- Job: add at least 1.4 kg low down on each side of a free-standing robot's base, against tipping.
- Datum: centre of the base plate's top face; x outward, y along the depth, z up.
- The base plate has M8 threads at x = 111, y = ±150.
- Two hexagon pillars, 8 mm across flats, stand on the base plate at x = 114, y = ±100 and must pass.
- Free room under the printed cover: x = 83 to 139, y = ±190, and 15 mm high. Above each M8 thread the cover has a 16 mm pocket that reaches z = 18.
- Dry indoor stage; hidden in use.
- Twenty a year.

The room is flat and narrow, so the weight has to come from density. I use mild steel: 50 x 360 x 12 mm less its holes gives 208 cm³, or 1.63 kg. The same plate in aluminium would weigh under 0.6 kg.

It is laser-cut from 12 mm sheet with all its holes in one pass, then zinc-plated against rust. No face needs machining, as it only lies on the base plate.

At 50 mm wide it keeps 3 mm from the cover on each side. The 12 mm thickness leaves 3 mm under the lowest part of the cover. An M8 button head, 4.4 mm high, ends at 16.4 mm, inside its 18 mm pocket.

The screw holes are 10 mm. The pillar holes are 18 mm and sit 3 mm off the plate's centre line, so the pillars pass through without touching the plate. The corners are rounded at 6 mm.

The part in FreeCAD (millimetres):

```python
"""Ballast plate. Origin in the middle of its underside, which lies at x = 111 from the brief's datum; x outward."""

import FreeCAD as App
import Part
from FreeCAD import Vector

BALLAST, BALLAST_X, BALLAST_SCREW = (50, 360, 12), 111, 150
PILLAR = (114, 100)


def both(v):
    return (-v, v)


plate = Part.makeBox(*BALLAST, Vector(-BALLAST[0] / 2, -BALLAST[1] / 2, 0))
corners = [e for e in plate.Edges if e.BoundBox.ZLength > BALLAST[2] / 2]
plate = plate.makeFillet(6, corners)

holes = [Part.makeCylinder(5, BALLAST[2] + 2, Vector(0, y, -1)) for y in both(BALLAST_SCREW)]
holes += [Part.makeCylinder(9, BALLAST[2] + 2, Vector(PILLAR[0] - BALLAST_X, y, -1)) for y in both(PILLAR[1])]

result = plate.cut(holes)
Part.show(result)
```
